The piston runs in a 12 mm hard anodised bore, on greased seals and oil-free air that acts on either side at up to 1.2 MPa, or 136 N. It goes on the M5 tail of the rod, which reaches 5.6 mm past the collar that the piston must clamp with about 800 N, and it carries a double-acting rubber seal for an 8 mm groove floor, 1.6 mm wide. A ring magnet may sit directly in front of it, its field read from outside; only the rear face can be reached for tightening, and 3,000 are needed a year.

Brass suits both neighbours: it does not draw off the magnet's field, and it is kinder than steel to the anodised bore if the two ever touch. C360 is turned, grooved and tapped from bar.

The piston is its own nut, which keeps it to 5 mm long. At 11.9 mm across it clears the bore by 0.05 mm a side. The clamp load falls on at least 3.9 mm of thread: with half of that cylinder in metal, 800 / (0.5 × π × 5 × 3.9) = 26 MPa.

The seal's groove is 2 mm wide, so the 1.6 mm seal has room to spread. It sits slightly forward, with a 1.3 mm land in front and 1.7 mm behind. The thicker rear land takes a slot 2 mm wide and 0.8 deep for a forked driver, which straddles the rod's tail, and still keeps 0.9 mm under it.

CAD program (CadQuery, mm):

```python
"""Piston."""

import cadquery as cq

LEAD = 0.3
BORE = 12
PISTON_D, PISTON_L, PISTON_LAND, PISTON_GROOVE_D, PISTON_GROOVE_W = 11.9, 5, 1.3, 8, 2
PISTON_SLOT_W, PISTON_SLOT_DEPTH = 2, 0.8  # for a forked driver
TAIL_D = 5


def groove(inner, outer, z, width):
    return cq.Workplane("XY", origin=(0, 0, z)).circle(outer / 2).circle(inner / 2).extrude(width)


piston = (
    cq.Workplane("XY")
    .circle(PISTON_D / 2)
    .circle(TAIL_D / 2)
    .extrude(PISTON_L)
    .edges("%CIRCLE")
    .chamfer(LEAD)
    .cut(groove(PISTON_GROOVE_D, BORE, PISTON_LAND, PISTON_GROOVE_W))
)
slot = (
    cq.Workplane("XY", origin=(0, 0, PISTON_L))
    .rect(BORE, PISTON_SLOT_W)
    .extrude(-PISTON_SLOT_DEPTH)
)

result = piston.cut(slot)
```
